Each tank's filler neck ends above the roof and needs a seat for its bought cap. The neck is a steel tube, 60 mm outside with a 3 mm wall; take its axis as the datum. The cap has an 84 mm flange, 4 mm thick, and a strainer 48 mm across that hangs into the neck. Three M5 x 10 screws on a 72 mm circle hold it. The hood is lowered over the neck after the tank is in. Its roof has a 100 mm hole there and may sit up to 3.5 mm off centre. Rain, dust and spilled fuel reach the part, and none of it may get into the tank past the screws. Please plan for 60 pieces a year.

The cap wants a flat ring wider than the tube, with threads that don't open into the tank. I make it a 6 mm disc of S235, laser cut and welded on the neck.

The outside is 90 mm. That covers the cap's 84 mm flange and leaves 5 mm all round in the roof's hole, more than the hood's 3.5 mm of shift. The 50 mm opening clears the strainer by 1 mm a side.

On the 72 mm circle the M5 holes end 3.5 mm outside the neck, so they can be tapped right through without a path to the fuel or oil. The screws have 6 mm left under the cap's flange, which is why the disc is 6 mm thick: the whole length holds, and nothing sticks out below.

The model, in build123d:

```python
"""Filler flange."""

import math
from build123d import *

CUT = Mode.SUBTRACT


def ring_of(count, radius, start=0):
    return [(radius * math.cos(a), radius * math.sin(a)) for a in (math.radians(start + 360 * k / count) for k in range(count))]


FILLER_SCREWS = ring_of(3, 36, 90)
NECK_FLANGE = (90, 6)


def holes(points, d):
    """Cuts round holes in the open sketch."""
    with Locations(*points):
        Circle(d / 2, mode=CUT)


with BuildPart() as flange:
    with BuildSketch():
        Circle(NECK_FLANGE[0] / 2)
        Circle(25, mode=CUT)
        holes(FILLER_SCREWS, 5)
    extrude(amount=NECK_FLANGE[1])

result = flange.part
```
